Four of these hold up the spindle of a benchtop spin coater, so we need 600 a year. Each stands on a 10 mm base plate and carries one corner of an 8 mm motor plate, whose underside is 175 mm above the base. The posts stand on an 80 mm square round the spindle's axis. Both plates have a 6.6 mm hole on each post's axis.

The plate and spindle weigh about 2 kg and turn at up to 7,000 rpm, which is 117 Hz. The stand's sideways resonance must lie well above that. If a wafer breaks, 55 N pulls sideways, 64 mm above the posts' tops.

A servo drive stands with its face 12 mm from the axes of the two right-hand posts. The space is dry, inside a cabinet.

Stiffness sets the diameter here, not strength. With rigid ends, four 20 mm aluminium posts give 4 × 12 × 69,000 × 7,854/175³ = 4,850 N/mm sideways. Under 2 kg that is about 250 Hz, against 117 Hz at top speed. Stiffness goes with the fourth power of diameter, so 12 mm posts would bring it down to 89 Hz, inside the speed range. The real ends give a little, so I want the margin.

The broken wafer bends each post with 55/4 × 87.5 = 1,200 N mm, only about 1.5 MPa.

At 20 mm the post also leaves 2 mm to the drive.

Each is a length of bright 6061 bar, faced to 175 mm on the lathe. The four must match in length, or the motor plate tilts. Each end has an M6 thread 15 mm deep; the middle stays solid. The end edges have 0.5 mm chamfers.

The part in build123d (millimetres):

```python
"""Post."""

from build123d import *

PITCH = {2.5: 0.45, 3: 0.5, 4: 0.7, 5: 0.8, 6: 1.0}
TAP_RUN_OUT, DRILL_POINT = 3, 0.3  # in pitches; in diameters
EDGE = 0.5  # chamfer on turned edges
POST_D = 20
POST_H = 175
POST_THREAD_L = 15
UP = (Align.CENTER, Align.CENTER, Align.MIN)
DOWN = (Align.CENTER, Align.CENTER, Align.MAX)
CUT = Mode.SUBTRACT
FACING = {"+x": ((0, 1, 0), (1, 0, 0)), "-x": ((0, -1, 0), (-1, 0, 0)), "+y": ((-1, 0, 0), (0, 1, 0)),
          "-y": ((1, 0, 0), (0, -1, 0)), "+z": ((1, 0, 0), (0, 0, 1)), "-z": ((-1, 0, 0), (0, 0, -1))}


def at(x, y, z, way="+z"):
    """A place whose z axis looks that way."""
    return Plane((x, y, z), *FACING[way]).location


def drill(places, d, depth, blind=False):
    """Holes from each place into the piece; a blind one ends in the drill's point."""
    with Locations(*places):
        Cylinder(d / 2, depth, align=DOWN, mode=CUT)
        if blind:
            with Locations((0, 0, -depth)):
                Cone(0, d / 2, DRILL_POINT * d, align=DOWN, mode=CUT)


def tap(places, d, depth):
    """Blind metric threads, with the tap drill three pitches deeper."""
    drill(places, d - PITCH[d], depth + TAP_RUN_OUT * PITCH[d], blind=True)
    drill(places, d, depth)


with BuildPart() as post:
    Cylinder(POST_D / 2, POST_H, align=UP)
    chamfer(post.edges().filter_by(GeomType.CIRCLE), EDGE)
    tap([at(0, 0, POST_H), at(0, 0, 0, "-z")], 6, POST_THREAD_L)

result = post.part
```
